- The magnet housing of a spring-applied holding brake in a servo motor. It guides the flux, houses the springs and passes on up to 21 N m. Datum: rear face, z = 0; angles from the horizontal, 90° up.
- Behind: an aluminium plate with a round nose 49.9 x 2.2, three M4 screws on an 84 circle at 30°, 150° and 270°, and at 90° a cored hole, 4.1 across at its mouth. A 3 x 12 spring pin, pressed 6 deep into the body, stands 6 out into that hole.
- Ahead: a flat steel armature at z = 26.2 moves back 0.2 when the coil pulls. Three more M4 screws enter from the front, in line with the rear ones.
- Twelve springs, 7.5 across, 77 N each at 19.2 long, push on the armature.
- Coil: 59.2 inside, 73.8 outside, 18.5 long; its leads go upward.
- A bearing 40 across must pass through the middle.
- The motor housing's bore is 112, and leads run along it.

The body is a magnet's core first, so it is low-carbon steel, turned from heavy tube.

The bore of 42 lets the bearing through. The coil's pocket runs from 59 to 74, which leaves an inner pole of π/4 x (59² - 42²) = 1,350 mm². At 19 deep it leaves a floor of 7, and 2π x 29.5 x 7 = 1,300 mm² of iron there, so the floor hardly throttles the pole.

The outer wall is 11 thick and holds the springs in 8 mm pockets, 19 deep, on an 84 circle. They stand at 15° and every 30° on, so the screws and the pin fit between them. The screw holes go right through and are tapped from both ends.

A recess 50 x 2.5 centres the body on its plate. The lead hole, 5 across, leaves upward at z = 14, above the end of the pin's hole. At 96 outside, 8 mm stays free for the leads along the housing.

The part in build123d (millimetres):

```python
"""Brake body."""

import math
from build123d import *

LEAD_IN = 0.5
PITCH = {3: 0.5, 4: 0.7, 5: 0.8, 6: 1}
BRAKE_X, BRAKE_D, BRAKE_BORE, BRAKE_L = -181.5, 96, 42, 26
BRAKE_PILOT_D = 50
BRAKE_PILOT_H = 2.5
POCKET_ID, POCKET_OD, POCKET_DEPTH = 59, 74, 19
BRAKE_PCD, BRAKE_TURN, BRAKE_THREAD = 84, 30, 11
BRAKE_LEAD_D, BRAKE_LEAD_X = 5, -167.5
PIN_D = 3
PIN_DEPTH = 6
SPRINGS = 12
SPRING_POCKET_D = 8
SPRING_POCKET = 19


def polar(radius, angle):
    return radius * math.cos(math.radians(angle)), radius * math.sin(math.radians(angle))


def circle_of(diameter, count, start=0):
    return [polar(diameter / 2, start + 360 * k / count) for k in range(count)]


BRAKE_POINTS = circle_of(BRAKE_PCD, 3, BRAKE_TURN)
SPRING_POINTS = circle_of(BRAKE_PCD, SPRINGS, 180 / SPRINGS)
PIN_POINT = polar(BRAKE_PCD / 2, 90)


def outline(points, plane=Plane.XY):
    """A face through the points; a third number rounds that corner."""
    with BuildSketch() as sketch:
        with BuildLine():
            Polyline(*[p[:2] for p in points], close=True)
        make_face()
        for x, y, radius in (p for p in points if len(p) == 3):
            fillet(sketch.vertices().sort_by_distance((x, y, 0))[0], radius)
    return plane * sketch.sketch.face()


def section(points):
    """Half a section through the z axis, from (radius, z)."""
    return outline(points, Plane.XZ)


def tube(outside, bore, length):
    with BuildPart() as part:
        with BuildSketch():
            Circle(outside / 2)
            Circle(bore / 2, mode=Mode.SUBTRACT)
        extrude(amount=length)
    return part.part


def bush(outside, bore, length, edge, rim=None):
    """The section of a turned ring with all four edges broken, the outer two by rim if they differ."""
    a, b, rim = bore / 2, outside / 2, rim or edge
    return [(a + edge, 0), (b - rim, 0), (b, rim), (b, length - rim), (b - rim, length), (a + edge, length), (a, length - edge), (a, edge)]


BRAKE_SECTION = [
    (BRAKE_PILOT_D / 2 + LEAD_IN, 0), *bush(BRAKE_D, BRAKE_BORE, BRAKE_L, LEAD_IN)[1:7],
    (BRAKE_BORE / 2, BRAKE_PILOT_H), (BRAKE_PILOT_D / 2, BRAKE_PILOT_H), (BRAKE_PILOT_D / 2, LEAD_IN),
]

with BuildPart() as body:
    revolve(section(BRAKE_SECTION), Axis.Z)
    with Locations((0, 0, BRAKE_L - POCKET_DEPTH)):
        add(tube(POCKET_OD, POCKET_ID, POCKET_DEPTH), mode=Mode.SUBTRACT)
    with Locations(*[(x, y, BRAKE_L) for x, y in SPRING_POINTS]):
        Cylinder(SPRING_POCKET_D / 2, 2 * SPRING_POCKET, mode=Mode.SUBTRACT)
    with Locations(*BRAKE_POINTS):  # drilled through, tapped from both sides
        Hole((4 - PITCH[4]) / 2)
        with Locations((0, 0, 0), (0, 0, BRAKE_L)):
            Cylinder(2, 2 * BRAKE_THREAD, mode=Mode.SUBTRACT)
    with Locations(PIN_POINT):
        Cylinder(PIN_D / 2, 2 * PIN_DEPTH, mode=Mode.SUBTRACT)
    with BuildSketch(Plane((0, (POCKET_ID + POCKET_OD) / 4, BRAKE_LEAD_X - BRAKE_X), z_dir=(0, 1, 0))):
        Circle(BRAKE_LEAD_D / 2)
    extrude(amount=BRAKE_D / 2, mode=Mode.SUBTRACT)

result = body.part
```
